- Covers a tank of hot animal glue in a water jacket, and carries the pump and the stirrer.
- Datum: the tank's centre; x across, y along.
- The tank is 340 x 508 mm outside. Its liner is 286 wide inside, and the water stands between x = 145 and 162 on each side.
- Each end plate, 4 mm thick, has two lugs, 20 mm wide and 5 high, at x = ±140. They are there to locate the lid.
- Pump and stirrer weigh 4.2 kg each. Their flanges are 124 mm across with two holes for M6 104 mm apart; the parts below are up to 60 mm across.
- Also needed: a temperature probe with M8 thread, a return hose of 30 mm, a way to top up the water, and an opening for cakes of glue and a hand with a brush. A loose cover of 260 x 150 mm lies over that opening.
- The lid is lifted off for washing.
- 60 a year.

The lid is a tapped mounting plate as much as a cover. I make it of 304, 6 mm thick, so that M6 screws get a full diameter of thread without nuts hanging over the glue. With its openings it weighs about 6.3 kg, and about 15 with both motors, so one person can lift it.

Pump and stirrer go on the centre line at y = -130 and 30, through 64 mm holes; 36 mm stays free between their flanges. That leaves the other end for a fill opening of 240 x 130 mm, wide enough for a hand. That hand can also reach the stirrer: its blade turns 50 mm from the opening's edge, and on a plain lid nothing would stop it when the cover is lifted. So two tapped M4 holes at x = 150, y = 200 and 222, beside the cover, take a coded magnetic safety switch that cuts the stirrer's supply through a safety relay. They lie near the cover's folded grip at y = 250, so that the switch also opens when the cover is only tilted up by it. The switch's magnet goes on the cover, whose designer is asked for two M4 weld studs, 22 mm apart, at the edge beside the switch; the relay is asked of the control desk's designer. Until switch, magnet and relay are all fitted, nothing stops the blade, so the stirrer must be switched off before the cover is lifted. The return hose drops through a 36 mm hole in a corner, and the probe sits beside the stirrer. A 15 mm hole at x = -153 lies over the water gap, for filling and venting.

Four notches fit the lugs with 0.5 mm of play. They take the stirrer's torque and the hose's pull, so the lid itself needs no screws. The plate is laser-cut, then drilled and tapped, with its edges broken by hand.

The model, in CadQuery:

```python
"""Tank lid."""

import cadquery as cq

EDGE_BREAK = 0.3  # on the cut edges that a hand meets

TANK = (340, 500, 230)
TANK_END = 4
LID_PUMP, LID_STIRRER, LID_BOLTS = (0, -130), (0, 30), (-52, 52)
FILL_OPENING, FILL_Y = (240, 130), 175  # it takes cakes of jelly glue, and a hand with a brush
LID = 6
LID_DRAIN = (120, -210)
LID_PROBE = (-90, -20)
LID_SWITCH = [(150, 200), (150, 222)]  # M4, for the safety switch that stops the stirrer when the fill cover is lifted
LID_LUG, LID_LUGS, LID_PLAY = (20, 5), (-140, 140), 0.5


def make_tank_lid():
    width, length = TANK[0], TANK[1] + 2 * TANK_END
    opening = (
        cq.Workplane("XY", origin=(0, FILL_Y, 0))
        .box(*FILL_OPENING, LID, centered=(True, True, False))
        .edges("|Z")
        .fillet(15)
    )
    lid = (
        cq.Workplane("XY")
        .box(width, length, LID, centered=(True, True, False))
        .edges("|Z")
        .fillet(8)
        .cut(opening)
    )
    lid = (
        lid.pushPoints([(x, y) for x in LID_LUGS for y in (-length / 2, length / 2)])
        .rect(LID_LUG[0] + 2 * LID_PLAY, 2 * (TANK_END + LID_PLAY))
        .cutThruAll()
    )
    # the round holes, which their parts cover, stay square
    lid = lid.faces("|Z").edges().chamfer(EDGE_BREAK)
    return (
        lid.faces(">Z")
        .workplane(origin=(0, 0, LID))
        .pushPoints([LID_PUMP, LID_STIRRER])
        .hole(64)
        .pushPoints([(x + u, y) for x, y in (LID_PUMP, LID_STIRRER) for u in LID_BOLTS])
        .hole(6)
        .pushPoints([LID_PROBE])
        .hole(8)
        .pushPoints([LID_DRAIN])
        .hole(36)
        .pushPoints([(-153, 150)])
        .hole(15)  # fills and vents the water jacket
        .pushPoints(LID_SWITCH)
        .hole(4)
    )


result = make_tank_lid()
```
